An underwater inspection vehicle has four upright guard panels, 196 mm wide, on the sides of a square. Their inner faces lie 342.5 mm from the vehicle's axis. This part joins two neighbouring panels near the floor and fends off walls at the corner between them. On each panel it meets two M5 holes, 63 and 90 mm from the panel's middle and 16 and 26 mm above the floor. Each panel's foot is folded inward, and the inside of that bend reaches 6.5 mm above the floor. The vehicle may lean its corner on a wall with its full diagonal thrust of up to 113 N. It lives in fresh water beside stainless panels, hands touch it, and weight this low down helps the vehicle stay upright. Forty are needed a year.

The part has to bridge a corner, take a push in its middle and be heavy rather than light. A flat strip of 316, 30 × 6 mm, does all three with two bends of 45° and no weld. It matches the panels' metal, so nothing corrodes between them.

The straight across the corner is 296 mm long. Taken as a beam on its two ends, it sees 113 × 296 / 4 = 8.4 N m. Over a section modulus of 180 mm³ that is 46 MPa. Strip of 3 mm would see 186 MPa, close to yield at about 205. At 6 mm each section also puts 0.65 kg near the floor.

The strip is laser cut and bent, with an inner radius of 8 mm. Its ends run 10 mm past the last holes. Those are Ø5.5 and drilled, and tumbling takes the sharp edges off.

The model, in CadQuery:

```python
"""Band section. The z axis is the vehicle's, and z = 0 is the strip's lower edge, 7 mm above the floor and so clear of the bends at the panels' feet."""

import math

import cadquery as cq

CLEAR = {2: 2.4, 2.5: 2.9, 3: 3.4, 4: 4.5, 5: 5.5, 10: 10.2}
CAGE_R = 345
PANEL_T = 2.5
BAND_BOLTS = [(side * x, z) for side in (-1, 1) for x, z in ((90, 26), (63, 16))]
BAND_H, BAND_T, BAND_Z, BAND_CORNER, BAND_END, BAND_BEND = 30, 6, 7, 133, 53, 8
BAND_R = CAGE_R - PANEL_T


def band_line(r, corner):
    """The strip's line at r from the axis, with 45 degree bends at the corners."""
    return [(BAND_END, -r), (corner, -r), (r, -corner), (r, -BAND_END)]


BAND_LINE = band_line(BAND_R, BAND_CORNER)
BAND_INNER = band_line(BAND_R - BAND_T, BAND_CORNER - BAND_T * math.tan(math.radians(22.5)))
BAND_HOLES = [(x, z - BAND_Z) for x, z in BAND_BOLTS[2:]]

band = cq.Workplane("XY").polyline(BAND_LINE + BAND_INNER[::-1]).close().extrude(BAND_H)
for line, radius in ((BAND_LINE, BAND_BEND + BAND_T), (BAND_INNER, BAND_BEND)):
    for x, y in line[1:-1]:
        band = band.edges(cq.selectors.NearestToPointSelector((x, y, BAND_H / 2))).fillet(radius)

front_holes = (
    cq.Workplane("XZ", origin=(0, -BAND_R, 0))
    .pushPoints(BAND_HOLES)
    .circle(CLEAR[5] / 2)
    .extrude(-BAND_T)
)
side_holes = (
    cq.Workplane("YZ", origin=(BAND_R, 0, 0))
    .pushPoints([(-x, z) for x, z in BAND_HOLES])
    .circle(CLEAR[5] / 2)
    .extrude(-BAND_T)
)

result = band.cut(front_holes).cut(side_holes)
```
